- Job: stiffen the open front of a blade server's tray, and carry its front panel, radio-shield strips and the lid's front edge.
- Datum: middle of the front face, underside; x right, y back, z up, mm.
- Tray: outer faces x ±99.9; flush 2.4 rivets at (y,z) (14,44.3), (29,41.5), (46,25), (29,7.5).
- Front panel: inner faces y 0.8, x ±100.7 and z 49.2. M3 screws at x ±96.2, z 10 from the front, and at x -10 and 13, y 5.2 from above; 2.4 rivets at y 5.2, z 8.
- Lid: 0.8 thick, top at z 49.2, front edge at y 35. Its sides, outer faces x ±100.7, reach down to z 34.5. Its spring leaf, top at z 46.8, has a window at x ±10.5, y 33.6 to 36.5. A tug on the lid: 50 N.
- Shield strips: hooks 3 wide every 14.25, in rows at y 11.3 and 19.7; 14 per row on top, three at each side about z 21.6.
- A lever's claw sweeps the right side below z 4, back to y 16.
- 100,000 a year.

A single arch of 0.8 galvanised steel, from a progressive die, spans the tray and reaches down both sides. Its outer faces at x ±100.7 fit inside the panel.

The panel's four screws need thread that 0.8 sheet can't give. Drawn collars add 1 mm, so each M3 has 1.8 of thread. Two small ears bring the front pair up against the panel.

Behind y 33 the roof steps down by one thickness and, at x 16 to 96 on each side, runs 5 mm under the lid, so the lid lies level and the seam is overlapped there. In the middle a tab 20 wide turns down into the leaf's window to z 45.8, 1 mm below the leaf's top. A 50 N tug acting 2.5 below its bend gives 50 x 2.5 / (20 x 0.8² / 6) = 59 MPa.

The hook slots are 3.4 x 1.2, so the thin strips can spread when pressed. The right side is cut away below z 4.4, back to y 20, which clears the claw by 0.4 and leaves 1.25 mm of metal under the two lowest slots there. A cut up to z 5 would leave only 0.65, less than the sheet's thickness and too little for the die to pierce cleanly.

CAD program (FreeCAD, mm):

```python
"""Front bridge."""

from math import radians, sin, tan

import FreeCAD as App
import Part
from FreeCAD import Vector

WIDTH = 203
HEIGHT = 50
T = 0.8
BEND_R = 0.8
JOGGLE = 30
SIDE, TOP = WIDTH / 2 - T, HEIGHT - T
SKIRT_Z = 34.5
SEAM_Y = 35
CHEEK_Y = 55
RIVET_HOLE, RIVET_HEAD, RIVET_CONE = 2.5, 4.5, 120
CHEEK_RIVETS = [(14, 44.3), (29, 41.5), (46, 25), (29, 7.5)]
PANEL_RIVET = (5.2, 8)
LATCH_Z = 46.4
CATCH_Y, CATCH_HALF = 34, 10
FINGER_PITCH = 4.75
FINGER_SPAN = 8.4
STRIP_Y = 15.5
TOP_FINGERS, SIDE_FINGERS, SIDE_STRIP_Z = 40, 7, 21.6
BAY_X = (-55.5, 58.5)
MID_X = sum(BAY_X) / 2
FACE_SCREW_X, FACE_SCREW_Z = 96.2, 10
TOP_SCREWS = [(MID_X - 11.5, 5.2), (MID_X + 11.5, 5.2)]
CLAW_CUT_Z = 4.4  # clears the claw, and leaves a web under the lowest hook slots
RUN = 1 / tan(radians(JOGGLE))
OUTER_R = BEND_R + T


def block(x, y, z):
    """Box between pairs of limits."""
    return Part.makeBox(x[1] - x[0], y[1] - y[0], z[1] - z[0], Vector(x[0], y[0], z[0]))


def outline(points):
    """Polygon with rounded corners; a third number is that corner's own radius."""
    corners = [Vector(p[0], p[1], 0) for p in points]
    turns = []
    for i, (x, y, *radius) in enumerate(points):
        corner = corners[i]
        if not radius:
            turns.append([corner])
            continue
        r = radius[0]
        back = (corners[i - 1] - corner).normalize()
        ahead = (corners[(i + 1) % len(corners)] - corner).normalize()
        half = back.getAngle(ahead) / 2
        middle = (back + ahead).normalize()
        turns.append([
            corner + back * (r / tan(half)),
            corner + middle * (r / sin(half) - r),
            corner + ahead * (r / tan(half)),
        ])
    edges = []
    for turn, following in zip(turns, turns[1:] + turns[:1]):
        if len(turn) == 3:
            edges.append(Part.Arc(*turn).toShape())
        edges.append(Part.LineSegment(turn[-1], following[0]).toShape())
    return Part.Face(Part.Wire(edges))


def extrude_x(points, x):
    """Outline given in Y and Z, extruded between two limits in X."""
    face = outline(points)
    face.Placement = App.Placement(Vector(x[0], 0, 0), App.Rotation(Vector(1, 1, 1), 120))
    return face.extrude(Vector(x[1] - x[0], 0, 0))


def mirrored(points):
    return points + [(-p[0], *p[1:]) for p in reversed(points)]


def collar(body, places, normal):
    """Drawn collar, tapped M3, standing on the face."""
    for place in places:
        body = body.fuse(Part.makeCylinder((3 + T) / 2, 1, place, normal))
        body = body.cut(Part.makeCylinder(3 / 2, 2, place - normal, normal))
    return body


def fingers(count, every=1):
    return [(i - (count - 1) / 2) * FINGER_PITCH for i in range(0, count, every)]


section = mirrored([(SIDE - T, TOP - T, BEND_R), (SIDE - T, 0), (SIDE, 0), (SIDE, TOP, OUTER_R)])
profile = [
    (3.2, 0.6, 0.5), (37, 0.6, 0.5), (37, 4.2, 1), (CHEEK_Y, 4.2, 1),
    (CHEEK_Y, SKIRT_Z - 0.4, 1), (SEAM_Y - 0.3, SKIRT_Z - 0.4, 0.5), (SEAM_Y - 0.3, 46.5), (SEAM_Y - 3, 46.5),
    (SEAM_Y - 3, HEIGHT), (1.7, HEIGHT), (1.7, 16.5), (3.2, 16.5),
]
channel = outline(section)
channel.Placement = App.Placement(Vector(0, 0, 0), App.Rotation(Vector(1, 0, 0), 90))
bridge = channel.extrude(Vector(0, CHEEK_Y, 0))
bridge = bridge.common(extrude_x(profile, (-WIDTH / 2, WIDTH / 2)))
bridge = bridge.cut(block((SIDE - 2, SIDE), (0, 20), (0, CLAW_CUT_Z)))

# Ear for the panel's screw; ledge under the cover's front edge
ear_face = outline([
    (SIDE, 4), (SIDE, T, OUTER_R), (92, T), (92, 2 * T), (SIDE - T, 2 * T, BEND_R), (SIDE - T, 4),
])
ear_face.translate(Vector(0, 0, FACE_SCREW_Z - 4.5))
ear = ear_face.extrude(Vector(0, 0, 9))
bend_1 = SEAM_Y - 1.6
bend_2 = bend_1 + T * RUN
miter = T / 2 * tan(radians(JOGGLE / 2))
ledge_section = [
    (30, TOP), (bend_1 + miter, TOP, OUTER_R), (bend_2 + miter, TOP - T, BEND_R), (SEAM_Y + 5, TOP - T),
    (SEAM_Y + 5, TOP - 2 * T), (bend_2 - miter, TOP - 2 * T, OUTER_R), (bend_1 - miter, TOP - T, BEND_R), (30, TOP - T),
]
ledge = extrude_x(ledge_section, (16, 96))
for part in (ear, ledge):
    bridge = bridge.fuse(part).fuse(part.mirror(Vector(0, 0, 0), Vector(1, 0, 0)))

bridge = bridge.fuse(block((-14, 14), (30, SEAM_Y - 0.3), (TOP - T, TOP)))
bridge = bridge.cut(block((-CATCH_HALF - 1.5, CATCH_HALF + 1.5), (SEAM_Y - 4, SEAM_Y), (TOP - T, TOP)))
catch_section = [
    (30, TOP), (CATCH_Y + T, TOP, OUTER_R), (CATCH_Y + T, LATCH_Z - 0.6),
    (CATCH_Y, LATCH_Z - 0.6), (CATCH_Y, TOP - T, BEND_R), (30, TOP - T),
]
bridge = bridge.fuse(extrude_x(catch_section, (-CATCH_HALF, CATCH_HALF)))  # the latch's catch
bridge = bridge.removeSplitter()

bridge = collar(bridge, [Vector(s * FACE_SCREW_X, 2 * T, FACE_SCREW_Z) for s in (-1, 1)], Vector(0, 1, 0))
bridge = collar(bridge, [Vector(x, y, TOP - T) for x, y in TOP_SCREWS], Vector(0, 0, -1))

cone_depth = RIVET_HEAD / 2 / tan(radians(RIVET_CONE / 2))
for s in (1, -1):
    inward = Vector(-s, 0, 0)
    for y, z in CHEEK_RIVETS:
        place = Vector(s * SIDE, y, z)
        bridge = bridge.cut(Part.makeCylinder(RIVET_HOLE / 2, T, place, inward))
        bridge = bridge.cut(Part.makeCone(RIVET_HEAD / 2, 0, cone_depth, place, inward))
bridge = bridge.cut(Part.makeCylinder(RIVET_HOLE / 2, WIDTH, Vector(-WIDTH / 2, *PANEL_RIVET), Vector(1, 0, 0)))

# Slots for the shield strips' hooks, with room outside for the fingers to spread
slot_ys = (STRIP_Y - FINGER_SPAN / 2 - 0.25, STRIP_Y + FINGER_SPAN / 2 + 0.25)
top_slots = [
    block((x - 1.7, x + 1.7), (y - 0.6, y + 0.6), (TOP - T, TOP))
    for y in slot_ys for x in fingers(TOP_FINGERS, 3)
]
side_slots = [
    block((-WIDTH / 2, WIDTH / 2), (y - 0.6, y + 0.6), (SIDE_STRIP_Z + z - 1.7, SIDE_STRIP_Z + z + 1.7))
    for y in slot_ys for z in fingers(SIDE_FINGERS, 3)
]
bridge = bridge.cut(top_slots + side_slots)

result = bridge
Part.show(result)
```
